- The highest cross rib in a robot car's canopy. It supports the ridge, and two body screws pull the canopy down through it.
- Datum: centreline on the deck's top face.
- Sides: inner faces start at y ±56.3 on the deck and lean in by 27°. Each has a slot 12.4 x 3.25 mm, centred 18.3 mm up the slope.
- Roof and windscreen: their undersides meet 34.8 mm up, above the rib, and fall away at 10.5° and 18.5°.
- Screws: M3, rising at y ±42 to 7.5 mm above the deck. Each pulls with up to 170 N on a plain nut, 5.5 mm across flats and 2.4 high, which can't be reached with a spanner.
- The deck is open to y ±30. Slack leads need a way through, 50 mm wide and 10 high.
- A hand may press on the ridge with 30 N.
- 300 a year.

The screws decide the lower edge. Each enters a T-slot, a 3.2 mm way with a 5.7 mm cross pocket that keeps the nut from turning. The pocket is open at both faces, so a drop of glue must hold the nut until its screw is in. The pocket starts 4 mm up, and the way ends 1 mm above the screw's tip. The nut bears on 6.9 mm² of edge, so 170 N gives about 25 MPa. That is high for plywood, and the screws' torque must be limited to 0.1 N m, which gives about 170 N.

The rib is laser-cut from 3 mm plywood, to suit the sides' slots. Its leaning edges set the sides, with one sprung tab in each. The top is flat at 34.4 mm, just under both slopes, and has no tabs because two panels meet there.

An arch 52 mm wide and 12 high passes the leads. Its corners have a 4 mm radius, which leaves 50.9 mm of width at 10 mm up. Corners of 6 mm would leave only 48.9 mm, 1.1 mm less than the leads need. Above the arch 22.4 mm of wood remains, so 30 N across the deck's 60 mm opening gives only 1.8 MPa.

The part in build123d (millimetres):

```python
"""Ridge rib, drawn flat: x runs across the car (the brief's y), y up from the deck's top face, and z = 0 is the middle of the sheet."""

from math import cos, radians, tan
from build123d import *

PLY = 3  # set to the measured sheet; the slots in the sides must follow it
PLAY = 0.2  # round a bought part
LEAD_IN = 0.5
TAB = 12.5
SLIT = 0.5
TAB_SLIT_GAP = 8.5  # two slits make a spring finger of each edge of a tab
TAB_SLIT_PAST = 1.3  # beyond the shoulder
M3 = 3
NUT_AF = 5.5
NUT_H = 2.4
FLOOR_Z, WALL_H = 18, 26.5
FLOOR_TOP = FLOOR_Z + PLY
DECK_Z = FLOOR_TOP + WALL_H
DECK_TOP = DECK_Z + PLY
LEAN, ROOF_SLOPE, SCREEN_SLOPE = 27, 10.5, 18.5
RIDGE_X, RIDGE_Z = 23, 85.3  # where the undersides of roof and windscreen meet
SILL_Y = 59  # the sides' outer bottom edge
SHORT_TAB = 6
RIBS = {"dash": (90.5, 6, SHORT_TAB, 19), "ridge": (22.5, 18.3, TAB, None), "cabin": (-30.5, 11.4, TAB, 32), "tail": (-93.5, 5, SHORT_TAB, 38)}
PEG_TABS = {"dash": 47, "cabin": 42}  # y of the tabs that set the canopy in the deck, unlike so that it fits one way round only
BODY_SCREW_Y, BODY_SCREW_L, NUT_SEAT = {"ridge": 42, "tail": 28}, 40, 4
ARCH_Y, ARCH_H = 26, {"dash": 3, "ridge": 12, "cabin": 12}  # room for the leads under the ribs


def row(count, pitch):
    return [(k - (count - 1) / 2) * pitch for k in range(count)]


def canopy_z(x):
    """Underside of roof or windscreen."""
    return RIDGE_Z - abs(x - RIDGE_X) * tan(radians(SCREEN_SLOPE if x > RIDGE_X else ROOF_SLOPE))


def inner_y(z):
    """Inner face of a canopy side."""
    return SILL_Y - PLY * cos(radians(LEAN)) - (z - DECK_TOP) * tan(radians(LEAN))


def tab(width=TAB):
    with BuildSketch() as outline:
        Rectangle(width, PLY, align=(Align.CENTER, Align.MAX))
        chamfer(outline.vertices().group_by(Axis.Y)[0], LEAD_IN)
    return outline.sketch


def tab_slits():
    with BuildSketch() as slits:
        with Locations(*[(x, TAB_SLIT_PAST) for x in row(2, TAB_SLIT_GAP)]):
            Rectangle(SLIT, PLY + TAB_SLIT_PAST, align=(Align.CENTER, Align.MAX))
    return slits.sketch


def t_slot():
    """A way for a body screw up from y = 0, and across it a pocket that keeps its nut from turning."""
    tip = FLOOR_Z + BODY_SCREW_L - DECK_TOP
    with BuildSketch() as slot:
        Rectangle(M3 + PLAY, tip + 1, align=(Align.CENTER, Align.MIN))
        with Locations((0, NUT_SEAT)):
            Rectangle(NUT_AF + PLAY, NUT_H + PLAY, align=(Align.CENTER, Align.MIN))
    return slot.sketch


def rib_outline(name):
    """A canopy rib that stands on y = 0: its leaning edges set the sides, its top the roof or windscreen."""
    x, tab_at, tab_width, top_tab_y = RIBS[name]
    top = min(canopy_z(x - PLY / 2), canopy_z(x + PLY / 2))
    height = top - DECK_TOP
    with BuildSketch() as outline:
        Polygon((0, 0), (inner_y(DECK_TOP), 0), (inner_y(top), height), (0, height), align=None)
        with Locations(Pos(inner_y(DECK_TOP), 0) * Rot(Z=90 + LEAN) * Pos(tab_at, 0)):
            add(tab(tab_width))
            if tab_width == TAB:
                add(tab_slits(), mode=Mode.SUBTRACT)
        if top_tab_y:
            with Locations(Pos(top_tab_y, height) * Rot(Z=180)):
                add(tab())
                add(tab_slits(), mode=Mode.SUBTRACT)
        if name in PEG_TABS:
            with Locations((PEG_TABS[name], 0)):
                add(tab())
                add(tab_slits(), mode=Mode.SUBTRACT)
        if name in BODY_SCREW_Y:
            with Locations((BODY_SCREW_Y[name], 0)):
                add(t_slot(), mode=Mode.SUBTRACT)
        mirror(about=Plane.YZ)
        if name in ARCH_H:
            RectangleRounded(2 * ARCH_Y, 2 * ARCH_H[name], ARCH_H[name] / 3, mode=Mode.SUBTRACT)  # rounder corners would pinch the leads
    return outline.sketch


with BuildPart() as rib:
    extrude(rib_outline("ridge"), amount=PLY / 2, both=True)

result = rib.part
```
